The cutter spindle of a milling head turns in two taper roller bearings, and at the drive end this cap is the stop for the bearing's outer ring, 140 across, which lies flush with the side of the gear case and pushes outward with an estimated 12 kN. Measured from that side, a lock nut 105 across turns on the spindle up to 19 outside, the spindle's end reaches 25, and six M8 threads lie on a circle of 165. Eight are needed a year; each works inside the gear ring being cut, among hot chips and coolant, and comes off whenever the cutter is changed.

One flat face does the main work: it lies on the case and on the bearing's outer ring together. The hollow behind it is 124 across, so the face still bears on the ring while the lock nut turns with 9.5 to spare all round. The hollow is 35 deep, 10 more than the spindle needs.

The part is turned from C45 bar. Its closed end is 10 thick and its wall 5.5, solid enough for flying chips.

The push of 12 kN goes through a flange 190 across and 12 thick into six screws, 2 kN each, or 55 MPa in an M8. The dome is 135 across, which leaves 8.5 beside the screw heads for a tool. The cap has no spigot: nothing in it needs centring, and without one it lifts straight off at a cutter change.

CAD program (OpenSCAD, mm):

```openscad
// Spindle cap.

$fn = 180;

CAP_D = 190;
CAP_T = 12;
DOME_D = 135;
DOME_H = 45;
CAP_HOLLOW = 124;
DOME_T = 10;      // thickness of the dome's top
FOOT_R = 2;       // fillet between flange and dome
DOME_R = 6;       // rounding of the dome's rim

SCREW_CLEAR = 9;  // clearance hole for M8
SCREW_CIRCLE = 165;
SCREW_COUNT = 6;

eps = 0.01;

function arc(centre, r, from, to, steps = 24) =
    [for (k = [0 : steps])
        let (a = from + k * (to - from) / steps)
        centre + r * [cos(a), sin(a)]];

// Places on a circle, each with its x axis outward.
module circle_of(diameter, count) {
    for (k = [0 : count - 1])
        rotate([0, 0, k * 360 / count])
            translate([diameter / 2, 0, 0])
                children();
}

module cap_section() {
    polygon(concat(
        [[CAP_HOLLOW / 2, 0], [CAP_D / 2, 0], [CAP_D / 2, CAP_T]],
        arc([DOME_D / 2 + FOOT_R, CAP_T + FOOT_R], FOOT_R, 270, 180),
        arc([DOME_D / 2 - DOME_R, DOME_H - DOME_R], DOME_R, 0, 90),
        [[0, DOME_H], [0, DOME_H - DOME_T], [CAP_HOLLOW / 2, DOME_H - DOME_T]]
    ));
}

module cap() {
    difference() {
        rotate_extrude()
            cap_section();
        circle_of(SCREW_CIRCLE, SCREW_COUNT)
            translate([0, 0, -eps])
                cylinder(d = SCREW_CLEAR, h = CAP_T + 2 * eps);
    }
}

cap();
```
